In a toy reacher, one straight link carries the pull of the child's fingers to the slide that closes the claw.

- Measured from the rear bearing wall, the front one is 372.9 mm ahead. The link pulls on the outer side of both.
- Each wall has a 2.5 mm passage. The pocket behind the rear wall is 5.6 mm wide and 1.55 mm deep; the one beyond the front wall is 5.6 mm wide and 1.8 mm deep.
- On the way it passes a 3.2 mm hole in the handle, whose two halves close round it.
- Near the front, a snap clip holds it down with barbs 1.2 mm apart.
- Both passages open sideways, so the link is laid in complete.
- Pull: 40 N in play, 150 N at worst. It is never pushed.
- It is in plain view and is touched, indoors.
- 200,000 a year.

A 2.2 mm wire fits the 2.5 mm passages with 0.15 mm all round and is too thick to slip back past the clip's barbs. At 150 N it carries 150 / 3.8 = 39 MPa and stretches 0.07 mm.

The ends matter more than the middle. A bent hook would take the load to one side: at 2 mm off the axis, bending adds 150 × 2 / 1.05 = 290 MPa, and the hook would tend to open. An upset head keeps the pull close to the axis. Because the walls open sideways and the handle's halves close round the wire, both ends can be headed before assembly.

Each head is 4.4 mm across and 1.3 mm thick, which fits both pockets. It takes 5.2 mm of wire to form, so the steel is C10C, a soft cold-heading grade. The overall length is 375.5 mm. Zinc plating keeps the visible wire from rusting in damp hands.

The part in CadQuery (millimetres):

```python
"""Pull rod, forward along +X from the outer face of its rear head; the rear bearing wall is at x = 1.3."""

from math import hypot
import cadquery as cq

PIVOT_X = 439
BAR_X = 35.3
ROD_D, ROD_Y = 2.2, 4.8
ROD_FROM, ROD_TO = BAR_X + 7, PIVOT_X - 21.2
ROD_HEAD_D, ROD_HEAD_H = 4.4, 1.3  # upset at both ends
ROD_L = hypot(ROD_TO - ROD_FROM, ROD_Y)

rod = cq.Workplane("YZ").circle(ROD_D / 2).extrude(ROD_L)
rear_head = cq.Workplane("YZ").circle(ROD_HEAD_D / 2).extrude(ROD_HEAD_H)
front_head = rear_head.translate((ROD_L - ROD_HEAD_H, 0, 0))

result = rod.union(rear_head).union(front_head)
```
